The base carries a valve's drive housing above the hot valve body and encloses the motor. Plan positions are from the shaft's axis, heights from the valve's lower face.

- Below: an insulating plate, top at 127. A jacket beside it rises to 126.
- Above: the housing's underside at 185, which spans x -64 to 56 and y -95 to 76.
- A bearing sleeve of 50 mm passes through at the axis.
- Motor: 56.4 mm square with its corners cut off by 4, and 56 long, hanging from the housing at (-23.7, -57.3). Its leads leave on the +x side at height 138 and rise through the housing at (22, -64).
- Four M6 screws pass through at x ±31, y -20 and 10, and clamp the stack.
- Compressed air at 7 bar crosses at (18, 52.8), sealed at both faces by O-rings, 6 x 2.
- The pump fills a 200 mm radius about (275.7, 48.6).
- 400 a year.

A block of 6061-T6, milled from above and below and painted, makes a stiff column between insulator and housing and spreads the motor's heat. Its outline follows the housing's, so the two faces meet all round. The nearest corner stays about 222 mm from the pump's axis.

The motor room is 60 mm square, 1.8 mm clear on each side, and starts at 128. That gives the motor 1 mm below it and leaves a 1 mm floor, which carries nothing. A second pocket beside it, from 133 up, takes the leads from the motor's side to the hole in the housing.

The sleeve's bore is 50 mm right through and leaves the sleeve 0.04 mm of play, so it is masked from the paint, as are the top and bottom faces and the seal seats. The clamping screws have 7 mm holes.

Air passes through a 4 mm hole with a 10.2 mm seat, 1.5 mm deep, in each face. The 2 mm cord is squeezed by a quarter when the screws close the stack. The underside also has a shallow notch at one front corner and a small slot.

The model, in FreeCAD:

```python
"""Actuator base."""

from math import acos, atan2, cos, degrees, hypot, radians, sin
import FreeCAD as App
import Part
from FreeCAD import Vector

Z = Vector(0, 0, 1)


def polar(r, angle, about=(0, 0)):
    return about[0] + r * cos(radians(angle)), about[1] + r * sin(radians(angle))


def oblong(x0, y0, x1, y1, r=0):
    return [(x0 + r, y0 + r, r), (x1 - r, y0 + r, r), (x1 - r, y1 - r, r), (x0 + r, y1 - r, r)]


SWING = 75
DRIVE_ANGLE = 30
BASE_LOW = 127
NOTCH_TOP = 131
BASE_TOP = 185
FRONT = -95
DRIVE_FRONT = [(-58, FRONT + 6, 6), (16, FRONT + 10, 10), (46, -52, 10), (26, 17, 30)]
DRIVE_PLAN = [*DRIVE_FRONT, (33, 71, 5), (-30, 66, 10), (-54, 35, 10)]
FLANGE_NOTCH = [(18, -115, 0), (75, -115, 0), (75, 5, 0), (36, -20, -10), (27, -39, 9)]
BASE_SLOT = oblong(51, -9, 62, 1, 2)
BASE_SLOT_TOP = 136
LONG_SCREWS = [(x, y) for x in (-31, 31) for y in (-20, 10)]
MODULE = 1
PINION_TEETH = 20
WHEEL_TEETH = 104
SECTOR_ANGLE = 90
KEY_ANGLE = -90
MESH_ANGLE = (SECTOR_ANGLE - SWING) / 2
MOTOR_ANGLE = KEY_ANGLE + MESH_ANGLE - DRIVE_ANGLE
MOTOR = polar(MODULE * (PINION_TEETH + WHEEL_TEETH) / 2, MOTOR_ANGLE)
MOTOR_L = 56
MOTOR_ROOM = oblong(MOTOR[0] - 30, MOTOR[1] - 30, MOTOR[0] + 30, MOTOR[1] + 30, 8.5)
MOTOR_FLOOR = BASE_TOP - MOTOR_L - 1
LEAD_ROOM = [(-12, -64, 10), (22, -64, 10), (22, -50, 10), (-12, -50, 10)]
LEAD_FLOOR = 133
SLEEVE_D = 50
AIR_ANGLE = 20
AIR = App.Rotation(Z, AIR_ANGLE)
WORK_Y = 43.5
AIR_DOWN = tuple(AIR.multVec(Vector(35, WORK_Y, 0)))[:2]
AIR_SEAL_SEAT_D = 10.2
AIR_SEAL_SEAT_DEPTH = 1.5
BASE_HOLES = {"long screws": (LONG_SCREWS, 7), "air passage": ([AIR_DOWN], 4)}


def belt(plan):
    """Each circle of a plan as (centre, radius, the angle at which the outline meets it, the angle that it turns)."""
    normals = [degrees(atan2(b[1] - a[1], b[0] - a[0]) - acos((a[2] - b[2]) / hypot(b[0] - a[0], b[1] - a[1])))
               for a, b in zip(plan, plan[1:] + plan[:1])]
    return [((x, y), r, start, (end - start) % 360 - 360 * (r < 0))
            for (x, y, r), start, end in zip(plan, normals[-1:] + normals, normals)]


def outline(plan, z):
    arcs = [[Vector(*polar(r, start + turn * k / 2, centre), z) for k in range(3)]
            for centre, r, start, turn in belt(plan)]
    edges = []
    for arc, after in zip(arcs, arcs[1:] + arcs[:1]):
        if not arc[0].isEqual(arc[2], 1e-7):
            edges.append(Part.Arc(*arc).toShape())
        edges.append(Part.LineSegment(arc[2], after[0]).toShape())
    return Part.Face(Part.Wire(edges))


def prism(plan, low, high):
    return outline(plan, low).extrude(Z * (high - low))


def drill(shape, places, d, low, high):
    for x, y in places:
        shape = shape.cut(Part.makeCylinder(d / 2, high - low, Vector(x, y, low)))
    return shape


base = prism(DRIVE_PLAN, BASE_LOW, BASE_TOP)
base = base.cut(prism(FLANGE_NOTCH, BASE_LOW, NOTCH_TOP))
base = base.cut(prism(BASE_SLOT, BASE_LOW, BASE_SLOT_TOP))
base = base.cut(prism(MOTOR_ROOM, MOTOR_FLOOR, BASE_TOP))
base = base.cut(prism(LEAD_ROOM, LEAD_FLOOR, BASE_TOP))
base = drill(base, [(0, 0)], SLEEVE_D, BASE_LOW, BASE_TOP)
for places, d in BASE_HOLES.values():
    base = drill(base, places, d, BASE_LOW, BASE_TOP)
base = drill(base, [AIR_DOWN], AIR_SEAL_SEAT_D, BASE_LOW, BASE_LOW + AIR_SEAL_SEAT_DEPTH)
base = drill(base, [AIR_DOWN], AIR_SEAL_SEAT_D, BASE_TOP - AIR_SEAL_SEAT_DEPTH, BASE_TOP)

result = base.removeSplitter()
Part.show(result)
```
